Where a cable bundle leaves the centre of a robot joint, it must be held on the axis above the drive board, so that twisting never reaches its plug. Two M3 threaded posts stand 60.25 mm from the axis on opposite sides, 15 mm above the board; the parts between them rise 12.6 mm. The bundle, in a 9.5 mm rubber cuff, is tied to a shoulder screw that hangs down from this part, with an M3 thread 7 mm long and a 7 mm head against the cuff. Allow for a tug of 50 N along the axis. The cover's inner recesses leave 65 mm of radius at each post. It is removed whenever the board is changed. 2,000 pieces yearly.

The bundle itself occupies the axis, so a straight bar between the posts would run through it. The bridge is therefore a shallow arc. Its crown lies 8.25 mm aside, which is half the screw's head plus half the cuff, (7 + 9.5) / 2, and the cuff then sits exactly on the axis.

I laser cut it from 6 mm 5052-H32, flat, and drill and tap it afterwards. The arc is 7 mm wide with round ends that reach 63.75 mm, inside the recesses. Resting on the posts, it passes 2.4 mm above the tallest part beneath it.

The thickness gives the anchor 6 mm of thread. It also carries the tug: 50 N over a 120.5 mm span is 1,500 N mm, and across the tapped hole (7 − 3) × 6² / 6 = 24 mm³ remain, so the stress is 63 MPa, about a third of yield. Two 3.4 mm end holes take the M3 screws.

The model, in CadQuery:

```python
"""Shoulder harness bridge."""

import math
import cadquery as cq

CAN_WALL = 5.5
CUFF_D = 9.5
ANCHOR_HEAD = (7, 3)
BRIDGE_T = 6
CLEAR = 3.4
ANCHOR_D = 3

stator_d = 115
can_r = stator_d / 2 + CAN_WALL
post_r = can_r - CAN_WALL / 2

# From an anchor's axis to that of the bundle, whose cuff lies against its head.
anchor_reach = (ANCHOR_HEAD[0] + CUFF_D) / 2

# One end, the crown and the other end of the bridge's middle line.
right, crown, left = (post_r, 0), (0, anchor_reach), (-post_r, 0)

# The middle line's radius, and the half width of the bridge along and across it at the ends
half_w = ANCHOR_HEAD[0] / 2
line_r = (post_r**2 + anchor_reach**2) / (2 * anchor_reach)
angle = math.asin(post_r / line_r)
dx, dy = half_w * math.sin(angle), half_w * math.cos(angle)

# Spans the board and holds the bundle on the joint's axis, where it leaves the cable tube.
# Here z = 0 is the underside, which rests on the posts 15 above the board; the joint's axis is at x = y = 0, and the posts lie along x.
bridge = (
    cq.Workplane("XY")
    .moveTo(-post_r - dx, dy)
    .threePointArc((0, anchor_reach + half_w), (post_r + dx, dy))
    .threePointArc((post_r + dy, -dx), (post_r - dx, -dy))
    .threePointArc((0, anchor_reach - half_w), (-post_r + dx, -dy))
    .threePointArc((-post_r - dy, -dx), (-post_r - dx, dy))
    .close()
    .extrude(BRIDGE_T)
)

# screws
bridge = (
    bridge.faces(">Z")
    .workplane(origin=(0, 0, 0))
    .pushPoints([right, left])
    .hole(CLEAR)
)

# anchor
bridge = (
    bridge.faces(">Z")
    .workplane(origin=(0, 0, 0))
    .pushPoints([crown])
    .hole(ANCHOR_D)
)

result = bridge
```
